- One of four brackets that hang a spray tank, with the battery on it, from a drone's legs.
- Datum: where the leg's axis crosses the tank's level ledge; y outward, z up.
- The leg is a thin carbon tube, 18 mm across with a 1 mm wall. It leans 15°, its top inward.
- An M6 bolt comes up through the ledge at y = -33.7 mm and reaches z = 11.4. It is tightened to 4 N·m against a metal spacer 8 mm across, flush with the ledge.
- The ledge is level as far in as y = -45 mm, where it curves up into the tank's wall.
- Load: 83 N downward at the bolt in a 2 g pull-up, with vibration.
- It must not slip or turn on the leg, which can be ordered with a cross hole.
- Pesticide and sun. 8,000 a year.

The bolt hangs 83 N at 33.7 mm from the leg, so the bracket must pass 2.8 N·m into a thin tube without crushing it. A collar 34 mm long spreads this. Two M3 screws pinch its slit on the outer side, and a third M3 goes through bracket and leg so that it can't slip.

A level plate, 4.5 mm thick and 23 wide, lies on the ledge. Two ribs tie it to the collar. The bolt enters an 8 x 10 mm brass insert, on which the spacer bears directly, so its preload stays in metal.

It is injection moulded in PA6-GF30, and the mould opens along the leg. The insert stands 15° to that direction, so its boss is oval, 15.6 x 13 mm. The hole is cored undersize and then drilled square to the plate.

CAD program (CadQuery, mm):

```python
"""Tank bracket. The origin is the brief's datum, but Z runs up the leg, 15° from upright, and Y outward, square to it."""

import math
import cadquery as cq

ARM_Z = 465
RIB_DRAFT = 0.5
BORE_DRAFT = 0.75
LEAD_IN = 0.6
CLEAR = {3: 3.4, 4: 4.5, 5: 5.1}  # holes for screws
FLOOR = -30
LEG_TOP_Y = 106
SPLAY = 15
LEG_D = 18
LEG_BORE = 18.1
COLLAR_D, SLIT, JAW_T, JAW_REACH, PINCH_Y, PINCH_SEAT = 24, 2.4, 3.5, 21, 16, 7
CROSS_SEAT = 11.5  # for the bolt that goes through each collar and its leg
BRACKET_L, BRACKET_T, BRACKET_W, BRACKET_PINCHES = 34, 4.5, 23, (11, 27)
BRACKET_INSERT, BRACKET_BOSS, BRACKET_CORE = (8, 10), (15.6, 13), 4.6  # the tank bolt's insert, its boss and the hole that is cored for the drill
TANK_LEDGE = 242
TANK_BOLT_Y = 124
FLOOR_Z = ARM_Z + FLOOR


def cos(angle):
    return math.cos(math.radians(angle))


def tan(angle):
    return math.tan(math.radians(angle))


LEVEL = cq.Plane(origin=(0, 0, 0), xDir=(1, 0, 0), normal=(0, tan(SPLAY), 1))  # the horizontal, as a fitting on a leg sees it


def leg_y(z):
    """Where a leg's axis passes the height z."""
    return LEG_TOP_Y + (FLOOR_Z - z) * tan(SPLAY)


def above(height):
    """All the space above a height over the horizontal."""
    return cq.Workplane(LEVEL).workplane(offset=height).box(200, 200, 100, centered=(True, True, False))


def lofted(levels):
    """A feature with straight sides through outlines, each given as (height, points)."""
    wires = [cq.Wire.makePolygon([cq.Vector(x, y, z) for x, y in points], close=True) for z, points in levels]
    return cq.Workplane(obj=cq.Solid.makeLoft(wires, True))


def round_boss(x, y, d, z0, z1, draft):
    """A round boss that is d across at z1 and widens toward z0, below it."""
    wide = d / 2 + (z1 - z0) * tan(draft)
    return cq.Workplane(obj=cq.Solid.makeCone(wide, d / 2, z1 - z0, cq.Vector(x, y, z0), cq.Vector(0, 0, 1)))


def holes(places, d, z0, z1, plane="XY"):
    return cq.Workplane(plane).workplane(offset=min(z0, z1)).pushPoints(places).circle(d / 2).extrude(abs(z1 - z0))


BRACKET_BOLT = (0, TANK_BOLT_Y - leg_y(TANK_LEDGE))
BRACKET_BOSS_H = BRACKET_INSERT[1] + 0.5
BRACKET_BOSS_AT = LEVEL.toWorldCoords((*BRACKET_BOLT, BRACKET_BOSS_H / 2))
drilled = True

reach, half = (BRACKET_BOLT[1] - 9) * cos(SPLAY), BRACKET_W / 2
boss = (
    cq.Workplane("XY", origin=(0, BRACKET_BOSS_AT.y, 0))
    .slot2D(*BRACKET_BOSS, 90)
    .extrude(BRACKET_L, taper=RIB_DRAFT)
    .cut(above(BRACKET_BOSS_H))
)
bracket = (
    cq.Workplane("XY", origin=(0, reach / 2, -4))
    .placeSketch(cq.Sketch().rect(BRACKET_W, -reach).vertices().fillet(2))
    .extrude(24, taper=RIB_DRAFT)
    .cut(above(BRACKET_T))
    .union(boss)
)

# A collar with two jaws that runs from below the plate to z = BRACKET_L
start, jaws = -12, SLIT / 2 + JAW_T + 0.5
lean = (BRACKET_L - start) * tan(RIB_DRAFT)
bracket = bracket.union(round_boss(0, 0, COLLAR_D - 0.2, start, BRACKET_L, BORE_DRAFT)).union(
    lofted([(z, [(-jaws - d, 0), (jaws + d, 0), (jaws + d, JAW_REACH + d), (-jaws - d, JAW_REACH + d)]) for z, d in ((start, lean), (BRACKET_L, 0))])
)
for x in (-half + 1.9, half - 1.9):
    bracket = bracket.union(
        lofted([(z, [(x - t, y), (x + t, y), (x + t, -2), (x - t, -2)]) for z, y, t in ((-4, reach + 3, 1.5), (14, reach + 3.5, 1.3), (BRACKET_L - 1, -7, 1.1))])
    )
bracket = bracket.intersect(above(0)).cut(holes([(0, 0)], LEG_BORE, start, BRACKET_L))

bracket = bracket.cut(
    lofted([(z, [(-w, LEG_D / 2 - 3), (w, LEG_D / 2 - 3), (w, JAW_REACH + 2), (-w, JAW_REACH + 2)]) for z, w in ((start, SLIT / 2 - 0.45), (BRACKET_L, SLIT / 2 + 0.05))])
)
# The chamfer at the mouth of the bore
lead_in = cq.Solid.makeCone(LEG_BORE / 2 + LEAD_IN, LEG_BORE / 2 - LEAD_IN, 2 * LEAD_IN, cq.Vector(0, 0, BRACKET_L), cq.Vector(0, 0, -1))
bracket = bracket.cut(cq.Workplane(obj=lead_in))

pinches = [(PINCH_Y, z) for z in BRACKET_PINCHES]
cross = [(0, sum(BRACKET_PINCHES) / 2)]
for side in (1, -1):  # square seats for the heads and nuts
    bracket = bracket.cut(holes(pinches, PINCH_SEAT, side * (SLIT / 2 + JAW_T), side * 6, "YZ"))
    bracket = bracket.cut(holes(cross, PINCH_SEAT, side * CROSS_SEAT, side * COLLAR_D, "YZ"))
bracket = bracket.cut(holes(pinches, CLEAR[3], -6, 6, "YZ"))
bracket = bracket.cut(holes(cross, CLEAR[3], -COLLAR_D, COLLAR_D, "YZ"))

if drilled:
    bracket = bracket.cut(holes([BRACKET_BOLT], BRACKET_INSERT[0], 0, BRACKET_BOSS_H, LEVEL))
else:
    bracket = bracket.cut(round_boss(0, BRACKET_BOSS_AT.y, BRACKET_CORE - 0.5, 0, BRACKET_L, BORE_DRAFT))

result = bracket
```
